Background: the rear wheel of a rubber track is pushed back by a nut on a threaded rod, and a second, identical nut locks the first. Both are set from the side of a closed frame.

- Rod: M12 coarse. The first nut bears on a flat bar with a 13 mm hole.
- Bar and rod collar are 46 mm apart in the normal setting. Both nuts must fit there and leave at least 25 mm of travel.
- Track lugs pass 21 mm above the rod's axis, and 19 mm with the wheel fully back.
- Access is a gap beside the track. A 4 mm pin, pointing at the rod's axis, can swing about 27° in it at the normal setting and more with the wheel further back, but only about 12° with the wheel fully forward. No spanner fits. The track is put on with the frame's outer plate off.
- Axial load: 750 N while setting, 2,060 N at full recoil.
- Mud, water and disinfectant.
- 480 a year.

With only 27° of swing, a hexagon is no use: its next flat comes after 60°. So this is a round capstan nut with 14 radial holes, 25.7° apart, and at the normal setting and behind it the next hole arrives before the pin runs out of room. Further forward it doesn't, so there the nuts must be turned with the frame's outer plate off.

The nut is 34 mm in diameter, which leaves 4 mm under the passing lugs, and 2 mm with the wheel fully back. The holes are 4.2 mm wide and 5 mm deep. At 4 mm they would leave a 4 mm pin no play, and zinc and mud would narrow them further. The extra 0.2 mm still leaves 1.2 mm between them at their floors, and 4.7 mm from their drill points to the thread. At 8 mm thick, two nuts take 16 of the 46 mm and leave 30 mm of travel.

The usual factor of 0.2 is for a hexagon's narrow face, but this nut rubs on the bar out to 33 mm, at a mean radius of 11.5 mm. With a friction of 0.15, turning it against 750 N takes 0.9 Nm in the thread and 0.15 × 750 × 0.0115 = 1.3 Nm under the face. That is about 2.2 Nm, still an easy pull on a short pin. Mild steel S235 is enough at these loads; it is turned from bar, tapped, drilled in an indexing jig and zinc-plated.

The part in build123d (millimetres):

```python
"""Tension nut."""

import math
from functools import cache
from build123d import *

LEAD = 0.5  # chamfer on the rim's edges
TOMMY_D = 4.2  # holes for a 4 mm pin, with play for zinc and mud
JACK_D = 12
JACK_NUT_D, JACK_NUT_H, JACK_NUT_HOLES, JACK_NUT_DEEP = 34, 8, 14, 5


def polar(r, angle):
    return r * math.cos(math.radians(angle)), r * math.sin(math.radians(angle))


def at(point, way=(0, 0, 1), across=None):
    return Plane(tuple(point), x_dir=across, z_dir=tuple(way)).location


def half_section(*corners):
    """Half the section of a round piece about Z, through (r, z) or (r, z, chamfer)."""
    points = []
    for before, here, after in zip(corners[-1:] + corners[:-1], corners, corners[1:] + corners[:1]):
        p = Vector(here[:2])
        points += [p + (Vector(q[:2]) - p).normalized() * here[2] for q in (before, after)] if len(here) > 2 else [p]
    with BuildSketch(Plane.XZ) as section:
        Polygon(*points)
    return section.sketch


def tube_section(bore, d, low, high, edge=0):
    """Half the section of a plain ring, with chamfered ends if edge is given."""
    broken = (edge,) if edge else ()
    return half_section((bore / 2, low, *broken), (d / 2, low, *broken), (d / 2, high, *broken), (bore / 2, high, *broken))


def drilled(d, depth, point=True):
    """Half the section of a hole that goes down from z = 0, with the drill's point."""
    return half_section((0, 0), (d / 2, 0), (d / 2, -depth), (0, -depth - 0.3 * d * point))


JACK_NUT_ANGLES = [360 / JACK_NUT_HOLES * k for k in range(JACK_NUT_HOLES)]


@cache
def make_tension_nut():
    """A capstan nut M12. A pin turns it from hole to hole, through the gap between outer plate and track."""
    with BuildPart() as nut:
        revolve(tube_section(JACK_D, JACK_NUT_D, 0, JACK_NUT_H))
        chamfer(nut.edges().filter_by(GeomType.CIRCLE).group_by(SortBy.RADIUS)[-1], LEAD)
        with Locations([on_round(JACK_NUT_D, angle, JACK_NUT_H / 2) for angle in JACK_NUT_ANGLES]):
            add(revolve(drilled(TOMMY_D, JACK_NUT_DEEP), mode=Mode.PRIVATE), mode=Mode.SUBTRACT)
    return nut.part


def on_round(d, angle, z):
    """A place on a cylinder about Z: its X runs along the axis, its Z outward."""
    return at((*polar(d / 2, angle), z), (*polar(1, angle), 0), (0, 0, 1))


result = make_tension_nut()
```
